- Needed: 240 a year, two per machine, at two different places.
- It holds the end hook of a tension spring on an aluminium part. Hook wire is 1.2 mm at one place and 1 mm at the other.
- Datum: the flat seat around an M4 threaded hole. The hook's hole is centred 6 mm above the seat.
- First place: the seat is 10 mm wide and the thread runs through 10 mm of metal. Nothing may stand out below. The spring pulls straight away from the seat.
- Second place: the hole is 11.5 mm deep. The spring pulls almost square to the hole's axis.
- Pull: up to 32 N at either place, varying a little as the machine moves.
- Indoors, clean room.

One part should serve both places, so the shorter hole and the sideways pull decide its sizes. It is a small round part with a thread: turned from 303 stainless, then cross-drilled.

The eye is 2 mm, which passes either hook, through a 5 mm head. An 8 mm collar, 3 mm thick, fits the 10 mm seat and props the stud against the sideways pull. Below it, a 2.9 mm relief, 2 mm long, lets the collar seat before the thread runs out. The shank is 10 mm long, so it ends flush in the through hole and still has 8 mm of thread.

The relief is the weakest section. Even without the collar's support, 32 N at 8 mm, the relief's far end, gives 256 N·mm / 2.39 mm³ = 107 MPa, well below the yield of 303. A thin pin through the eye turns the stud in before the spring is hung.

CAD program (CadQuery, mm):

```python
"""Spring anchor."""

import cadquery as cq

RELIEF = {3: 2.2, 4: 2.9, 6: 4.6, 8: 6}
HOOK_STUD_D, HOOK_HOLE_D, HOOK_HOLE_Z, ANCHOR_H, ANCHOR_SHANK, ANCHOR_NECK = 5, 2, 3, 3, 10, 2  # eyes for the hooks of springs


def spring_eye(collar, shank):
    """An M4 stud with a collar and a cross hole for a spring's hook; z = 0 is the collar's upper face, and the seat lies at z = -collar."""
    tip, neck, end = 2 * HOOK_HOLE_Z, -collar - ANCHOR_NECK, -collar - shank
    corners = [(0, tip), (HOOK_STUD_D, tip), (HOOK_STUD_D, 0), (8, 0), (8, -collar), (RELIEF[4], -collar), (RELIEF[4], neck), (4, neck), (4, end + 0.5), (3, end), (0, end)]
    eye = (
        cq.Workplane("XZ")
        .polyline([(d / 2, z) for d, z in corners])
        .close()
        .revolve(360, (0, 0), (0, 1))
    )
    hole = (
        cq.Workplane("YZ")
        .center(0, HOOK_HOLE_Z)
        .circle(HOOK_HOLE_D / 2)
        .extrude(HOOK_STUD_D, both=True)
    )
    return eye.cut(hole)


result = spring_eye(ANCHOR_H, ANCHOR_SHANK)
```
